A hatch in the forearm of a welding robot gives access to the wrist motors' plugs. Its lid needs a seal against dust and splashing (IP54), and fitters will open it many times over the years. We need 400 a year, one per robot.

From the hatch's centre: the opening is about 79 × 53 mm with corners of roughly 10 mm radius, in a machined aluminium face. The lid is a flat aluminium plate, 104 × 82 mm with 12 mm corners and 5 mm thick. Four M3 screws hold it at x ±39, y ±28. When tight, the lid should stand 0.8 mm off the face. Some oil mist and grease reach the seal. The plugs are drawn straight out through the hatch. The two nearest its edge measure 22 × 15 mm, centred at x 27.5, y -5, and 16 × 11 mm, centred at x 27.5, y 17, both with corners of 1.5 mm radius; the larger passes 1 mm from the hatch's end.

Between two flat faces a plain flat gasket will do, if the plate can press it. Nitrile stands the grease. A solid sheet 1 mm thick would have to be squeezed by a fifth to the 0.8 mm asked for, and this lid can't do that evenly. Even if the rubber could spread freely, at a modulus of 4 MPa it would push back with 0.8 MPa, or 3.5 kN over the gasket's 4,300 mm². That would bow the lid between screws 78 mm apart by more than 0.1 mm, over half the squeeze, and friction makes so wide and thin a strip many times stiffer. The middle of the long sides might then let dust and water in.

So the gasket is soft closed-cell nitrile sponge, 1.5 mm thick, which needs only some 0.1 MPa at 0.8 mm, or 0.43 kN in all. That bows the lid by less than 0.1 mm, out of a squeeze of 0.7 mm. A steel ring round each screw, 6 mm across, bored 3.2 mm and 0.8 mm thick, stops the lid at the right height; the gasket's holes are 6 mm to take it. Four rings go with each gasket.

The outline is the lid's own, 104 × 82 mm with 12 mm corners, so a fitter sees at once whether it lies straight. The opening is 82 × 50 mm. Along the long sides the sponge reaches about 1.5 mm into the hatch, so it covers the whole land there even when it is laid a little off centre. At the ends it stands back by as much, to let the plugs out. An opening 76 mm long, smaller than the hatch at the ends too, would lie in the way of two plugs. Drawn straight out, the larger would catch the opening's end by 0.5 mm and the smaller its corner by 0.8 mm, which can tear the gasket or drag it out of place. The length of 82 mm clears both plugs by 1 mm or more.

The critical places are the corners, where the screws come closest to the opening. A 12 mm corner radius leaves 3 mm of sponge between each 6 mm hole and the opening. Round their rings, the holes also keep the gasket in place during fitting.

A steel-rule die cuts outline, opening and holes in one stroke.

The model, in CadQuery, shows the gasket before it is squeezed:

```python
"""Lid gasket."""

import cadquery as cq

GASKET = 1.5  # closed-cell nitrile sponge, free
STOP_RING = 6  # outside of the steel ring round each screw, which stops the lid at 0.8
LID_L = 104
LID_W = 82
HATCH_L = 80
HATCH_W = 54
LID_BOLTS = [(x, y) for x in (-39, 39) for y in (-28, 28)]


def oblong(w, h, r, thickness):
    """A plate with round corners, standing on the XY plane."""
    return cq.Workplane("XY").rect(w, h).extrude(thickness).edges("|Z").fillet(r)


thickness = GASKET
slot = oblong(HATCH_L + 2, HATCH_W - 4, 12, thickness)  # longer than the hatch, to clear the plugs
holes = cq.Workplane("XY").pushPoints(LID_BOLTS).circle(STOP_RING / 2).extrude(thickness)

result = oblong(LID_L, LID_W, 12, thickness).cut(holes).cut(slot)
```
